The two uprights of a lifting column need ties between them. The same tie is used at two heights, 100 mm apart, and the pair also carries a circuit board.

Datum: midway between the uprights, on their front plane, level with the middle of the tie's screws; y rearward, z up.

- Uprights: inner faces at x = ±50, with 4.5 mm holes at y = 6, z = ±12.
- Board: spacers with M3 studs 6 mm long enter from behind at x = ±40, z = 0.
- Position sensor, upper tie only: M8 x 1, 22 mm long, along y at x = 0, z = 11.5. Its distance must be adjustable from the front.
- Lift bracket, upper tie only: 44 mm wide, centred. At the bottom of its travel it must land on metal at z = 20, with up to 1,300 N.

Dry interior. Make 600 a year.

One bar can tie the column, stop the lift and carry the board. I mill it from 6061-T6, 100 x 12 x 40 mm, and use it in both places; the lower one simply leaves its sensor hole empty.

The height follows from the stop: 20 mm above the screws' middle, and the same below. The landing load bends it with 650 N x 39 mm = 25,400 N mm. At the weakest section, through the sensor hole, that gives about 12 MPa.

Each end has two M4 threads, 11 mm deep and centred in the thickness. Set 24 mm apart, they keep the uprights from leaning sideways.

The sensor screws straight into an M8 x 1 thread through the bar, so turning it sets its distance and a nut locks it. Two M3 threads take the spacers.

CAD program (build123d, mm):

```python
"""Cross tie. The origin is the middle of the bar, 6 mm behind the brief's datum; axes as in the brief."""

from build123d import *

BACK = (0, 1, 0)
BELOW = (Align.CENTER, Align.CENTER, Align.MAX)
CUT, SIDES = Mode.SUBTRACT, (-1, 1)
THREAD_PITCH = {2.5: 0.45, 3: 0.5, 4: 0.7, 5: 0.8, 6: 1, 8: 1, 16: 1}  # M8 and M16 are fine


def pairs(x, *others):
    return [(side * x, other) for side in SIDES for other in others]


def corners(x, y):
    return pairs(x, -y, y)


PROXIMITY_D = 8
UPRIGHT_X = 58
UPRIGHT_T = 16
TIE_L, TIE_T, TIE_H, TIE_BOLTS = 2 * UPRIGHT_X - UPRIGHT_T, 12, 40, (-12, 12)
LIFT_DOWN = 86.5
BRACKET_Z = 295
TIE_Z = [BRACKET_Z - LIFT_DOWN - TIE_H / 2 - drop for drop in (0, 100)]
ZONE_Z = 200
BOARD_HOLES = corners(40, (TIE_Z[0] - TIE_Z[1]) / 2)


def wall(y, spots, z=0):
    return [(x, y, z + h) for x, h in spots]


def facing(way, points):
    return [Plane(point, z_dir=way).location for point in points]


def drilled(way, points, d, depth):
    with Locations(*facing(way, points)):
        Cylinder(d / 2, depth, align=BELOW, mode=CUT)


def tapped(way, points, d, depth):
    """Blind threads, drilled two pitches deeper."""
    drilled(way, points, d, depth)
    drilled(way, points, d - THREAD_PITCH[d], depth + 2 * THREAD_PITCH[d])


with BuildPart() as tie:
    Box(TIE_L, TIE_T, TIE_H)
    for side in SIDES:
        tapped((side, 0, 0), [(side * TIE_L / 2, 0, h) for h in TIE_BOLTS], 4, 11)
    drilled(BACK, wall(TIE_T / 2, pairs(BOARD_HOLES[0][0], 0)), 3, TIE_T)
    drilled(BACK, [(0, TIE_T / 2, ZONE_Z - TIE_Z[0])], PROXIMITY_D, TIE_T)

result = tie.part
```
